Inside a push-in terminal, one metal part joins two outside wires of up to 2.5 mm2 to a soldered 0.63 mm winding lead carrying 1.09 A. Measured outward (y) from the rib faces of the bobbin's rack behind the terminal and up (z) from the bobbin's flange beneath it, it lies on a plastic floor at z 10.5 that has a 1.8 mm web on the centre line, with its top at z 20.1 as far in as y 12.4, where it steps up, and a notch in the foot of that step, 0.9 mm high and reaching in to y 11.1, to hold the part down, in a room 12.2 mm wide that ends at y 23.5. Wires come down at x ±3.5 through holes whose front wall is at y 22.35 and ends at z 21.1, and springs 5 mm wide, with heels at y 5, press them outward with about 10 N against y 21.1. The lead arrives from below at z 4, and a 2 mm probe comes down at x 0, y 13.6; 120,000 are needed a year.

The springs need something to push from, and I let the bar itself provide it. Each contact wall continues into an arm under the clamp and a lip behind the spring's heel, so most of the 10 N closes within the metal and hardly loads the plastic.

It is stamped from 0.8 mm brass C260, bent at 0.8 mm inside radius and tinned for soldering. The walls are 4.4 mm wide. Above z 16.6 they flare outward by 22 degrees, which puts their edge at y 22.7, behind the hole's wall, where a wire can't land on it.

A band joins the two walls, and from it a 1.8 mm tail hangs clear below. Its neck, 1.1 mm wide and 2 mm long, keeps the wrapped lead from slipping off. At 0.88 mm2 it carries 1.2 A/mm2. Upward, the same strip bends back over the web as a pad under the probe.

CAD program (OpenSCAD, mm):

```openscad
// Current bar. Two flared contact walls, each with an arm that takes its spring's thrust; between them a solder tail and a test pad.

$fn = 96;
eps = 0.01;

GAP = 0.2;
TERM_L = 25.5;
TERM_H = 35.5;
THROAT_Z = 21.1;
INNER_W = 12;
BAR_T = 0.8;
BAR_R = 0.8;
BAR_Y = 21.1;
BAR_FLOOR = 10.5;
LIP_Y = 5;
LIP_TOP = 13.7;
FLARE_Z = 16.6;  // its edge lies behind the entry's wall
FLARE_L = 4;
FLARE_ANGLE = 22;
TAIL_W = 1.8;
TAIL_END = 5.2;
TAIL_GAP = 0.7;
NECK_W = 1.1;
NECK_L = 2;
NECK_Z = 7;
PAD_Z = THROAT_Z - GAP - BAR_T;
PAD_END = 11.3;
BAR_PILOT = 1.5;
BAND_FROM = BAR_FLOOR + BAR_R + 1.5 * BAR_T;
BAND_TO = FLARE_Z - BAR_T / 2;
BAR_PILOT_Z = (BAND_FROM + BAND_TO) / 2;
SPRING_T = 0.45;
SPRING_R = 3.2;
CROWN_R = SPRING_R + SPRING_T;
CROWN_Y = LIP_Y + CROWN_R;

function polar(r, a) = r * [cos(a), sin(a)];

function arc(c, r, a0, a1) =
    let (n = ceil(abs(a1 - a0) / 360 * $fn))
    [for (i = [0 : n]) c + polar(r, a0 + (a1 - a0) * i / n)];

function reverse(pts) = [for (i = [len(pts) - 1 : -1 : 0]) pts[i]];

// One skin of the contact's sheet, d behind the face that spring and wire press on: lip, arm, wall, flare
function contact_skin(d) =
    let (
        bend_z = BAR_FLOOR + BAR_T + BAR_R,
        flare = arc([BAR_Y + BAR_R + BAR_T, FLARE_Z], BAR_R + BAR_T - d, 180, 180 - FLARE_ANGLE)
    )
    concat(
        [[LIP_Y - d, LIP_TOP]],
        arc([LIP_Y + BAR_R, bend_z], BAR_R + d, 180, 270),
        arc([BAR_Y - BAR_R, bend_z], BAR_R + d, 270, 360),
        flare,
        [flare[len(flare) - 1] + polar(FLARE_L, 90 - FLARE_ANGLE)]
    );

// One skin of the solder tail and the test pad
function tail_skin(d) = concat(
    [[BAR_Y + d, TAIL_END]],
    arc([BAR_Y - BAR_R, PAD_Z - BAR_R], BAR_R + d, 0, 90),
    [[PAD_END, PAD_Z + d]]
);

// A rectangle between its limits
module span(u0, u1, v0, v1) {
    translate([u0, v0]) square([u1 - u0, v1 - v0]);
}

// A YZ profile, extruded to a width centred on x = 0
module across(width) {
    rotate([90, 0, 90]) linear_extrude(width, center = true) children();
}

module contacts() {
    difference() {
        across(INNER_W)
            polygon(concat(contact_skin(0), reverse(contact_skin(BAR_T))));
        across(TAIL_W + 2 * TAIL_GAP)
            difference() {
                span(0, TERM_L, 0, TERM_H);
                span(CROWN_Y, TERM_L + eps, BAND_FROM, BAND_TO);
            }
    }
}

module tail() {
    across(TAIL_W)
        polygon(concat(tail_skin(0), reverse(tail_skin(BAR_T))));
}

difference() {
    union() {
        contacts();
        tail();
    }
    // The winding's end is wrapped round this neck
    for (x = [-TAIL_W / 2, TAIL_W / 2])
        translate([x, BAR_Y, NECK_Z])
            cube([TAIL_W - NECK_W, 2 * BAR_T + 2 * eps, NECK_L], center = true);
    translate([0, BAR_Y, BAR_PILOT_Z])
        rotate([90, 0, 0])
            cylinder(d = BAR_PILOT, h = 4 * BAR_T, center = true);
}
```
